The two plastic skins of a drone's wing, each 1 mm thick, meet edge to edge along the leading edge. On its own that seam would split at the first knock. A backing piece is wanted inside it.
- Outside of the wing, as distance aft/height in mm: upper side 0/9, 4/16, 15/23, 40/33; lower side 4/4, 15/1.5, 50/0. The seam is at 0/9.
- It fills a bay 456 mm long between two blocks, with the same section throughout.
- The ribs behind it can be cut back to anywhere within 25 mm of the leading edge.
- It must add very little weight so far forward.
- 120 a year, two to each wing.

The seam needs glue area on both sides and support against dents, with next to no mass. Rigid foam shaped to the inside of the nose gives both: each skin laps it, so the joint is no longer a bare butt between two 1 mm edges.

The strip reaches 16 mm back from the leading edge and is about 20 mm high at its flat rear face. Each skin therefore gets a bond at least 16 mm wide. Going on to 25 mm would add foam where the skins are already flatter and the ribs can hold them.

The section is constant, so I buy the foam as a profile of the wing's nose and saw it to length. The length is 455.7 mm, which leaves 0.15 mm for glue at each end. The curved faces stand the same 0.15 mm off the skins. No holes or slots are needed.

The part in CadQuery (millimetres):

```python
"""Nose strip. Both skins lap it, so that their seam at the leading edge is no bare butt."""

import cadquery as cq

BOND = 0.15
CHORD = 300
WING_SKIN = 1
NOSE_H = 9
TRAIL_T = 2.4
FLAT_FROM = 50
WING_SECTION = [(CHORD, TRAIL_T), (250, 18), (200, 30), (150, 38), (90, 41), (40, 33), (15, 23), (4, 16), (0, NOSE_H), (4, 4), (15, 1.5), (FLAT_FROM, 0)]
ROOT_BLOCK_W, END_BLOCK_W = 22, 40
NOSE_STRIP_W = 16
WING_BOLT_X = 63
BOOM_X = 550


def nose_position(curve):
    """Share of the curve's length from the trailing edge to the nose point."""
    low, high = 0.6, 1.0  # the curve only falls from here on
    for _ in range(40):
        middle = (low + high) / 2
        if curve.positionAt(middle).y > NOSE_H:
            low = middle
        else:
            high = middle
    return (low + high) / 2


def wing_line(inset):
    """Points from the top of the trailing edge round the nose to where the underside turns flat."""
    way = cq.Vector(*WING_SECTION[1]) - cq.Vector(*WING_SECTION[0])
    curve = cq.Edge.makeSpline(
        [cq.Vector(*p) for p in WING_SECTION],
        tangents=[way.normalized() + cq.Vector(0, 0.03), cq.Vector(1, 0)],
    )
    nose = nose_position(curve)
    marks = [nose * (1 - (1 - k / 20) ** 2) for k in range(20)] + [nose + (1 - nose) * (k / 8) ** 1.6 for k in range(9)]
    points = []
    for t in marks:
        point, tangent = curve.positionAt(t), curve.tangentAt(t)
        points.append((point.x - tangent.y * inset, point.y + tangent.x * inset))
    return points


BAY_XS = (WING_BOLT_X + ROOT_BLOCK_W / 2, BOOM_X - END_BLOCK_W / 2)  # between the root block and the end block
NOSE_STRIP_L = BAY_XS[1] - BAY_XS[0] - 2 * BOND

result = (
    cq.Workplane("XY")
    .spline(wing_line(WING_SKIN + BOND)[1:])
    .close()
    .extrude(NOSE_STRIP_L)
    .intersect(cq.Workplane("XY").box(2 * NOSE_STRIP_W, CHORD, 3 * NOSE_STRIP_L))
)
```
